On each long side of a bag sealer, a warm aluminium wing lies flush in the housing's sloping shoulder, and its lower edge and the joint beside it need covering so that bags slide over them. Measured down the 30° slope from its upper edge, the wing ends at 29 mm and the shoulder at 33 mm, where it rounds over a 4 mm radius into a side wall 2.5° off vertical. A clamp plate 200 mm long covers the slope from 2 to 23.5 mm and is held by two M4 screws 120 mm apart, 13 mm down. The wing reaches about 80 °C; 100,000 pieces are needed a year.

The clamp plate stops at 23.5 mm, which leaves 5.5 mm of warm metal and the joint in the open. A thin film can cover both and still lie flat under the plate, so the trim is self-adhesive polycarbonate, 0.15 mm thick. Polycarbonate stands 80 °C, and a steel-rule die cuts it cheaply from the roll.

The film starts 8 mm down the slope. Its upper edge therefore lies well under the plate, where no bag can lift it, and the two plate screws pass through 4.5 mm holes and pin it as well.

It runs on over the shoulder's radius and 13.5 mm down the side wall, which gives the adhesive a cool surface to hold on. Polycarbonate softens only near 145 °C and the bend strains the film by just 1.8%, so it stays springy there and the adhesive has to hold it down. It is laid warm, so that the adhesive grips well from the start. The two lower corners have 10 mm radii so that they don't peel. At 204 mm it shows 2 mm beyond each end of the plate.

The part in CadQuery (millimetres):

```python
"""Trim, as it lies on the sealer's -Y side.

Z is the height above the table, Y = 0 the middle of the sealer's width and X = 0 the middle of the clamp plate's length.
The slope's upper edge, from which the brief measures, lies at Y = -7, Z = 84.5.
"""

from math import cos, radians, sin, tan
import cadquery as cq

WIDTH = 77
DRAFT = 2.5
RIM_Z = 7
RIDGE_Z = 84.5
RIDGE_HALF = 7
SLOPE = 30
EDGE_R = 4
PLATE_SCREW_PITCH, PLATE_SCREW_S = 120, 13
PLATE_HOLE = 4.5
TRIM_L = 204
TRIM_DROP = 13.5
TRIM_R = 10
TRIM_T = 0.15
TRIM_START = 8
SHOULDER = cq.Location((0, -RIDGE_HALF, RIDGE_Z), (SLOPE, 0, 0))


def at(place, x=0, y=0, z=0):
    return (place * cq.Location((x, y, z))).toTuple()[0]


def polar(point, distance, angle):
    """The point at a distance and an angle in degrees from another."""
    return (point[0] + distance * cos(radians(angle)), point[1] + distance * sin(radians(angle)))


def bent(points, thickness, radius):
    """The section of a sheet whose inner face runs through the points, bending to the left."""
    top, corner, bottom = points
    start, end = 90 + SLOPE, 180 - DRAFT  # the outward normals of the two legs
    middle = (start + end) / 2
    centre = polar(corner, -radius / cos(radians((end - start) / 2)), middle)
    outer = radius + thickness
    return (
        cq.Workplane("YZ")
        .moveTo(*top)
        .lineTo(*polar(centre, radius, start))
        .threePointArc(polar(centre, radius, middle), polar(centre, radius, end))
        .lineTo(*bottom)
        .lineTo(*polar(bottom, thickness, end))
        .lineTo(*polar(centre, outer, end))
        .threePointArc(polar(centre, outer, middle), polar(centre, outer, start))
        .lineTo(*polar(top, thickness, start))
        .close()
    )


def trim_line():
    """The trim's upper edge, the shoulder's corner and the trim's lower edge, as (y, z)."""
    top = at(SHOULDER, y=-TRIM_START)
    lean, slope = tan(radians(DRAFT)), tan(radians(SLOPE))
    z = (RIDGE_Z - (WIDTH / 2 + RIM_Z * lean - RIDGE_HALF) * slope) / (1 - lean * slope)
    y = -WIDTH / 2 + (z - RIM_Z) * lean
    return [(top[1], top[2]), (y, z), (y - TRIM_DROP * lean, z - TRIM_DROP)]


trim = bent(trim_line(), TRIM_T, EDGE_R).extrude(TRIM_L / 2, both=True)
trim = trim.faces("<Z").edges("not |X").fillet(TRIM_R)

holes = (
    cq.Workplane(cq.Plane(SHOULDER))
    .center(0, -PLATE_SCREW_S)
    .rarray(PLATE_SCREW_PITCH, 1, 2, 1)
    .circle(PLATE_HOLE / 2)
    .extrude(0.5, both=True)
)

result = trim.cut(holes)
```
